- Grips the flat steel underside of a shelf on a robot's round lifting table, and protects its paint.
- Datum: the table's axis and its flat top. That top is free from radius 218 to 388. Twelve equal pads share the outer part of it.
- No screws or holes in the table there; a worn pad must be replaceable alone.
- Total load 9.8 kN. Braking pushes the shelf sideways with 1.7 kN.
- Height available above the table: 3.5 mm.
- Warehouse dust, some oil.
- 24,000 a year.

NBR stands up to oil and grips painted steel. It comes as sheet, so the pad is simply a flat shape cut on a steel-rule die, 3 mm thick and bonded down.

Each pad is a sector between radius 282 and 386, which keeps it 2 mm inside the table's rim. Neighbours are 16 mm apart, and the gap's sides run parallel. The corners are rounded to 4 mm, as a sharp corner is the first place to peel. Sectors also nest on the sheet, where a single ring would waste its middle.

One pad has about 16,500 mm². Its share of 818 N presses at 0.05 MPa, so the rubber hardly squashes. Braking needs a friction of 1.7 / 9.8 = 0.17, little for rubber on dry steel, which gives 0.5 or more. A film of oil can take it below 0.17, and the shelf then slides. Oil on the pads or on a shelf's underside must therefore be wiped off before the robot carries that shelf.

The part in OpenSCAD (millimetres):

```openscad
// Top pad.

$fn = 96;

TABLE_R = 388;
PAD_R = 282;
PAD_T = 3;
PAD_GAP = 16;
PADS = 12;
CORNER_R = 4;
RIM_FN = 720;

function polar(radius, angle, about = [0, 0]) =
    about + radius * [cos(angle), sin(angle)];

module sector() {
    apex = [PAD_GAP / 2 / sin(180 / PADS), 0];
    intersection() {
        difference() {
            circle(r = TABLE_R - 2, $fn = RIM_FN);
            circle(r = PAD_R, $fn = RIM_FN);
        }
        polygon([
            apex,
            polar(2 * TABLE_R, -180 / PADS, apex),
            polar(2 * TABLE_R, 180 / PADS, apex)
        ]);
    }
}

module pad() {
    linear_extrude(height = PAD_T)
        offset(r = CORNER_R)
            offset(delta = -CORNER_R)
                sector();
}

pad();
```
